Weld spatter dirties the protective glass at the bottom of a laser head, and the operator has to change it by hand, without tools. The head's tube is 50 mm across and ends in an M36 × 1.5 female thread; its end face is the datum. The glass is 30 mm across and 2 mm thick, and its lower face belongs 21 mm below the datum. A soft ring and a loose spacer tube of 29.9 mm outside diameter press on it from above. The spacer's upper end bears on a fixed ring in the tube's thread, 9 mm above the datum. The converging beam is about 16 mm wide at the glass. Nothing may hang lower than 30 mm below the datum, to keep clear of the seam. One per head, 1,000 heads a year.

To change the glass by hand, the part that holds it should itself unscrew. So I make a cup with a thread at its top and the glass on a ledge at its bottom.

The grip is 49 mm across and 21 mm long, nearly flush with the tube and easy to grasp. Below it a cone narrows to 44 mm, and the cup ends 25 mm below the datum. The bore is 30.1 mm for glass and spacer. At the bottom it closes to 26 mm, which leaves a 2 mm ledge under the glass and still clears the 16 mm beam.

The thread is 5 mm long above a 3 mm relief, so the shoulder closes on the tube's face. The top of the thread then stands 1 mm short of the fixed ring. At the relief the wall is 1.75 mm, enough for a hand-tight joint. It is turned from aluminium bar, which is light and carries heat away from the glass.

CAD program (FreeCAD, mm):

```python
"""Window holder. z points up; the datum, the end face of the head's tube, lies at z = -11."""

import FreeCAD as App
import Part
from FreeCAD import Vector

LEAD_IN = 0.5


def revolved(points):
    """A section of (diameter, z) points, revolved about z."""
    corners = [Vector(d / 2, 0, z) for d, z in points]
    face = Part.Face(Part.makePolygon(corners + corners[:1]))
    return face.revolve(Vector(0, 0, 0), Vector(0, 0, 1), 360)


PORT = 36
PORT_L = 8
LENS_D = 30
BARREL_END = -11
NOZZLE_END = -36
WINDOW_Z = NOZZLE_END + 4
APERTURE = 26
PORT_RELIEF = PORT - 2.4
PORT_END = BARREL_END + PORT_L
LENS_BORE = LENS_D + 0.1

WINDOW_HOLDER = [
    # outside, from the nozzle end up
    (44, NOZZLE_END),
    (49, NOZZLE_END + 4),
    (49, BARREL_END - LEAD_IN),
    (49 - 2 * LEAD_IN, BARREL_END),
    (PORT_RELIEF, BARREL_END),
    (PORT_RELIEF, BARREL_END + 3),
    (PORT, BARREL_END + 3),
    (PORT, PORT_END - LEAD_IN),
    (PORT - 2 * LEAD_IN, PORT_END),
    # bore, from the port end down
    (LENS_BORE + 2 * LEAD_IN, PORT_END),
    (LENS_BORE, PORT_END - LEAD_IN),
    (LENS_BORE, WINDOW_Z),
    (APERTURE + 2 * LEAD_IN, WINDOW_Z),
    (APERTURE, WINDOW_Z - LEAD_IN),
    (APERTURE, NOZZLE_END + LEAD_IN),
    (APERTURE + 2 * LEAD_IN, NOZZLE_END),
]

result = revolved(WINDOW_HOLDER)
Part.show(result)
```
